- Third support of a two-wheeled toy robot: it trails behind the driven wheels and carries about 1.1 N.
- Its axis lies 12 mm above the floor, across the robot. Datum: the robot's mid-plane.
- Two body shells close over it from the sides. Each has a round seat of 5.2 mm bore, flared at its mouth, that begins 11.1 mm from the mid-plane and is straight from 12.3 mm outward.
- The room between the seats is a cylinder of 13 mm radius and 21.8 mm length.
- When the robot turns on the spot, this part is dragged sideways, and should resist little.
- Smooth indoor floors; falls from a table.
- 150,000 a year, in opaque grey.

A light load and slow turning need no metal pin or bearing, so barrel and axle are one ABS moulding. Stubs that taper to 4.8 mm run in the 5.2 mm seats with at least 0.15 mm of play all round, and reach 16.5 mm from the middle, well past the flare.

Only a raised band touches the floor. It is 4.8 mm wide and 12 mm in radius; the barrel beside it is lower and falls away to 10 mm at the ends. In a turn the robot therefore drags a narrow strip instead of a 21 mm line, which catches less on joints in the floor. The friction is the same at either width: with a coefficient of about 0.3 it is 0.3 x 1.1 N = 0.33 N, which is little.

A solid barrel would sink and cool slowly. Mine is hollow from both ends down to a web 1.8 mm thick, and the stubs are cored with a 2.2 mm hole. That would leave each stub standing free from the web, so six ribs a side brace it almost to the barrel's end. The mould parts round the band.

CAD program (build123d, mm):

```python
"""Roller. z runs along its axis, across the robot; z = 0 is the robot's mid-plane."""

import math
from build123d import *

DRAFT = 0.7  # degrees, where a call gives no other
ROLLER_R = 12
ROLLER_W, ROLLER_STUB, ROLLER_CORE, ROLLER_RIBS = 21, 4.8, 2.2, 6
CUT = Mode.SUBTRACT


def outline(corners, grow=0.0):
    """A closed wire through corners (u, v) or (u, v, radius), grown outward."""
    points = [Vector(c[0], c[1]) for c in corners]
    turn = math.copysign(1, sum(p.cross(q).Z for p, q in zip(points, points[1:] + points[:1])))
    ways = [(q - p).normalized() for p, q in zip(points, points[1:] + points[:1])]
    tips, cuts, bends = [], [], []
    for k, corner in enumerate(corners):
        a, b = ways[k - 1], ways[k]
        bend = math.atan2(a.cross(b).Z, a.dot(b))
        tips.append(points[k] + Vector(a.Y + b.Y, -a.X - b.X) * (turn * grow / (1 + a.dot(b))))
        radius = max(corner[2] + grow * math.copysign(1, bend * turn), 0.2) if len(corner) > 2 else 0
        cuts.append(radius * math.tan(abs(bend) / 2))
        bends.append(abs(bend))
    count = len(corners)
    room = [min(1, 0.96 * (tips[(k + 1) % count] - tips[k]).length / (cuts[k] + cuts[(k + 1) % count] + 1e-9)) for k in range(count)]
    cuts = [cut * min(room[k - 1], room[k]) for k, cut in enumerate(cuts)]
    edges = []
    for k in range(count):
        start, end = tips[k] - ways[k - 1] * cuts[k], tips[k] + ways[k] * cuts[k]
        if cuts[k]:
            edges.append(Edge.make_three_point_arc(start, tips[k] + (ways[k] - ways[k - 1]).normalized() * (cuts[k] * math.tan(bends[k] / 4)), end))
        edges.append(Edge.make_line(end, tips[(k + 1) % count] - ways[k] * cuts[(k + 1) % count]))
    return Wire(edges)


def oblong(u0, u1, v0, v1, *radius):
    return [(u0, v0, *radius), (u1, v0, *radius), (u1, v1, *radius), (u0, v1, *radius)]


def stack(corners, levels, plane=Plane.XY):
    """A solid through one outline at levels (height, grow)."""
    return Solid.make_loft([plane.offset(h) * outline(corners, grow) for h, grow in levels], ruled=True)


def pad(corners, start, end, plane=Plane.XY, grow=0.0, draft=DRAFT, edge=0.0):
    """An outline drawn from start to end, narrowing by the draft (widening, if that is negative), with a round edge at the end."""
    solid = stack(corners, [(start, grow), (end, grow - abs(end - start) * math.tan(math.radians(draft)))], plane)
    if edge:
        solid = solid.fillet(edge, solid.faces().sort_by(Axis(plane.origin, plane.z_dir * (end - start)))[-1].edges())
    return solid


def turned(profile, plane=Plane.XY, at=(0, 0), start=0, angle=360):
    """A profile of (radius, height) turned about the plane's normal."""
    return plane.location * Pos(*at) * Rot(0, 0, start) * Solid.revolve(Plane.XZ * Face(outline(profile)), angle, Axis.Z)


def rod(diameter, start, end, plane=Plane.XY, at=(0, 0), draft=DRAFT):
    """A round pin or hole of that diameter at start, narrowing toward end (widening, if the draft is negative)."""
    tip = diameter / 2 - abs(end - start) * math.tan(math.radians(draft))
    return turned([(0, start), (diameter / 2, start), (tip, end), (0, end)], plane, at, start=100)


w, stub = ROLLER_W / 2, ROLLER_STUB / 2
half = [(ROLLER_R - 0.1, 2.4), (ROLLER_R - 0.7, 2.6), (ROLLER_R - 1, w - 2.5, 8), (ROLLER_R - 2, w), (ROLLER_R - 3.4, w), (ROLLER_R - 3.55, 0.9), (stub + 0.2, 0.9), (stub, w + 5), (stub - 0.75, w + 6), (0, w + 6)]
with BuildPart() as roller:
    with BuildSketch(Plane.XZ):
        add(Face(outline([*((c[0], -c[1], *c[2:]) for c in reversed(half)), (ROLLER_R, 0), *half])))
    revolve(axis=Axis.Z)
    for way in (-1, 1):  # ribs brace each cored stub up to its seat
        add([Rot(0, 0, 360 * k / ROLLER_RIBS) * pad(oblong(stub - 0.4, ROLLER_R - 2.6, -0.62, 0.62), 0, way * (w - 0.4), draft=0.6) for k in range(ROLLER_RIBS)])
        add(rod(ROLLER_CORE, way * (w + 6), way * 3, draft=0.6), mode=CUT)

result = roller.part
```
